Two planetary stages of a small screwdriver share one internal gear, which is also half of the torque clutch. Positions run rearward from a fixed roller cage: planets of 18 teeth, module 0.4 and 20 degrees, turn at 7.2 mm radius from 3.75 to 8.75 mm and from 12.15 to 17.15 mm; a washer lies at 17.5 mm, and the housing's bore is 32.3 mm. Three 4 x 4 mm rollers in the cage, at 13.6 mm radius and at 0, 120 and 240 degrees, press on the gear with 19 to 72 N. It must hold up to 1.4 N m at the highest load, then slip by 120 degrees towards rising angles. It carries three 2 x 2 mm magnets past a switch at 270 degrees and 14.6 mm radius, behind the washer, 18 degrees before each slip ends. The need is 300 a year, greased and enclosed.

Planets of 3.6 mm pitch radius on a 7.2 mm circle ask for a pitch radius of 10.8 mm, which is 54 teeth. I turn the ring from 42CrMo4, broach the teeth right through for both stages, harden it to 54 HRC for the rollers and grind the faces.

It is 17.3 mm long, which leaves 0.2 mm to the cage. At 32 mm across it has 0.15 mm of room all round, so it centres itself on the planets.

The front face has three grooves, 2.2 mm wide with shoulders of 1 mm radius. A roller rests on the shoulders at 44 degrees: 72 N x 13.6 mm x tan 44° is 0.95 N m, and friction has to bring the rest, which a test must confirm. At 1.2 mm deep, the groove's floor stays clear of the roller.

Blind holes of 2.1 mm in the rear face, at 14 mm radius and 48, 168 and 288 degrees, take the magnets. The one at 168 reaches the switch after 102 degrees of slip.

The model, in CadQuery:

```python
"""Ring gear. Its front face, on z = 0 and 0.2 mm behind the cage, is the clutch's cam; magnets in its rear face, south pole out, pass the trip switch as it nears the end of a slip."""

import math
import cadquery as cq

CAM_W = 2.2
CAM_DEPTH = 1.2
CAM_R = 1
MODULE = 0.4
PRESSURE_ANGLE = 20
BACKLASH = 0.04
RING_TEETH = 54
PLANETS = 3
TOOTH_LEAD = 0.4
RING_D = 32
RING_L = 17.3
RING_ADDENDUM = 0.8
MAGNET_R = 14
MAGNET_HOLE = 2.1
MAGNET_DEPTH = 2.2
MAGNET_LEAD = 18  # degrees of slip between a magnet's passing the trip switch and the rollers' drop into the next grooves
TRIP_ANGLE = 270


def toothed(teeth, root, tip, thickness):
    """Involute teeth between two radii, the first on +x; thickness is taken on the pitch circle."""
    pitch, angle = MODULE * teeth / 2, math.radians(PRESSURE_ANGLE)
    base = pitch * math.cos(angle)
    middle = (root + tip) / 2

    def flank(r, k, side):
        roll = math.acos(base / r)
        turn = 2 * math.pi * k / teeth + side * (thickness / 2 / pitch + math.tan(angle) - angle - math.tan(roll) + roll)
        return r * math.cos(turn), r * math.sin(turn)

    wheel = cq.Workplane("XY").moveTo(*flank(root, 0, -1))
    for k in range(teeth):
        if k > 0:
            wheel = wheel.lineTo(*flank(root, k, -1))
        wheel = (
            wheel.threePointArc(flank(middle, k, -1), flank(tip, k, -1))
            .lineTo(*flank(tip, k, 1))
            .threePointArc(flank(middle, k, 1), flank(root, k, 1))
        )
    return wheel.close()


RING_TIP_D = MODULE * (RING_TEETH - 2 * RING_ADDENDUM)


def ring_gaps():
    wheel = toothed(RING_TEETH, RING_TIP_D / 2, MODULE * (RING_TEETH / 2 + 1.25), MODULE * math.pi / 2 + BACKLASH)
    return wheel.extrude(RING_L).rotate((0, 0, 0), (0, 0, 1), 180 / RING_TEETH)


def cam_groove():
    half, land = CAM_W / 2, CAM_W / 2 + 2 * CAM_R
    return (
        cq.Workplane("YZ")
        .moveTo(land, -1)
        .lineTo(land, 0)
        .lineTo(half + CAM_R, 0)
        .tangentArcPoint((half, CAM_R), relative=False)
        .lineTo(half, CAM_DEPTH)
        .lineTo(-half, CAM_DEPTH)
        .lineTo(-half, CAM_R)
        .tangentArcPoint((-half - CAM_R, 0), relative=False)
        .lineTo(-land, 0)
        .lineTo(-land, -1)
        .close()
        .extrude(RING_D)
    )


groove = cam_groove()
ring = (
    cq.Workplane("XY")
    .circle(RING_D / 2)
    .circle(RING_TIP_D / 2)
    .extrude(RING_L)
    .edges(cq.selectors.RadiusNthSelector(0))
    .chamfer(TOOTH_LEAD)
    .edges(cq.selectors.RadiusNthSelector(-1))
    .chamfer(0.3)
)
for k in range(PLANETS):
    ring = ring.cut(groove.rotate((0, 0, 0), (0, 0, 1), k * 360 / PLANETS))
ring = ring.cut(ring_gaps())
ring = (
    ring.faces(">Z")
    .workplane(origin=(0, 0, RING_L))
    .polarArray(MAGNET_R, TRIP_ANGLE + MAGNET_LEAD, 360, PLANETS)
    .hole(MAGNET_HOLE, MAGNET_DEPTH)
)

result = ring
```
